A tilting head hangs between two bearings, and one stub pin on each side joins it to them. The head's side plate is aluminium, 12.7 mm thick, with a 25 mm reamed hole. Measured outward from the plate's inner face, the bearing's inner ring, of 25 mm bore, runs from 20.7 to 56.7 mm, with its balls at 35.7 mm. Swinging masses on the head load each pin there with up to 5 kN, in changing directions. The plate's inner side is open for assembly. Yearly need: four.

The load acts 23 mm outside the plate, so a plain pin would work loose in 12.7 mm of aluminium. I give it a 38 mm collar that fills the 8 mm between plate and bearing. An M12 screw from inside pulls the collar against the plate, and the broad face takes the bending of 5 kN × 23 mm = 115 N m. With about 38 kN of preload, tilting the collar over its edge would take some 700 N m.

The inner end stops 0.5 mm short of the plate's face, so the screw's washer presses on the plate and not on the pin. It must be a heavy washer, 35 mm across and 5 mm thick: a plain M12 washer is 24 mm across and would slip into the 25 mm hole.

At the bearing shoulder the moment is 75 N m. On a 25 mm section with the M12 thread inside, that is about 52 MPa, low for pre-hardened 42CrMo4. The pin is turned in two set-ups and blackened. Its outer end has a 17 mm recess, 10 mm deep.

CAD program (OpenSCAD, mm):

```openscad
// Pivot pin. A screw from inside draws its collar against the side plate, so that the collar takes the bending.

$fn = 96;
eps = 0.01;

T13 = 12.7;
DRILL_POINT = 0.3;  // height of a 118 degree point, in diameters

CHEEK_T = T13;
CHEEK_Y = 160;
SPAN = CHEEK_Y - CHEEK_T;  // from the head's middle to the side plate's inner face, where the pin's z = 0 lies
PILLOW_Y = 183;
PILLOW_BORE = 25;
SIDE_T = T13;
PIN_COLLAR_D = 38;
PIN_END = 204;
PIN_RECESS = [17, 10];  // diameter, depth
INSERT_Z = -15;
PIN_L = PIN_END - SPAN;
PIN_SHOULDER = PILLOW_Y + INSERT_Z - SPAN;

PIN_START = 0.5;
SIDE_R = PILLOW_BORE / 2 - 0.015;   // in the side plate
PILLOW_R = PILLOW_BORE / 2 - 0.01;  // in the pillow block
COLLAR_R = PIN_COLLAR_D / 2;
SIDE_CHAMFER = 0.8;
COLLAR_CHAMFER = 0.5;
END_CHAMFER = 1;

// M12 thread
THREAD_D = 12;
THREAD_DEPTH = 23;
THREAD_PITCH = 1.75;
PILOT_D = 10.3;
PILOT_DEPTH = THREAD_DEPTH + 3 * THREAD_PITCH;

// A blind hole from z = 0 upwards, with the drill's point at its end.
module drill(d, depth) {
    rotate_extrude()
        polygon([
            [0, -eps],
            [d / 2, -eps],
            [d / 2, depth],
            [0, depth + DRILL_POINT * d]
        ]);
}

module blind_tapped() {
    translate([0, 0, -eps])
        cylinder(d = THREAD_D, h = THREAD_DEPTH + eps);
    drill(PILOT_D, PILOT_DEPTH);
}

module pin_body() {
    rotate_extrude()
        polygon([
            [0, PIN_START],
            [SIDE_R - SIDE_CHAMFER, PIN_START],
            [SIDE_R, PIN_START + SIDE_CHAMFER],
            [SIDE_R, SIDE_T],
            [COLLAR_R - COLLAR_CHAMFER, SIDE_T],
            [COLLAR_R, SIDE_T + COLLAR_CHAMFER],
            [COLLAR_R, PIN_SHOULDER - COLLAR_CHAMFER],
            [COLLAR_R - COLLAR_CHAMFER, PIN_SHOULDER],
            [PILLOW_R, PIN_SHOULDER],
            [PILLOW_R, PIN_L - END_CHAMFER],
            [PILLOW_R - END_CHAMFER, PIN_L],
            [0, PIN_L]
        ]);
}

difference() {
    pin_body();

    translate([0, 0, PIN_START])
        blind_tapped();

    translate([0, 0, PIN_L])
        rotate([180, 0, 0])
            drill(PIN_RECESS[0], PIN_RECESS[1]);
}
```
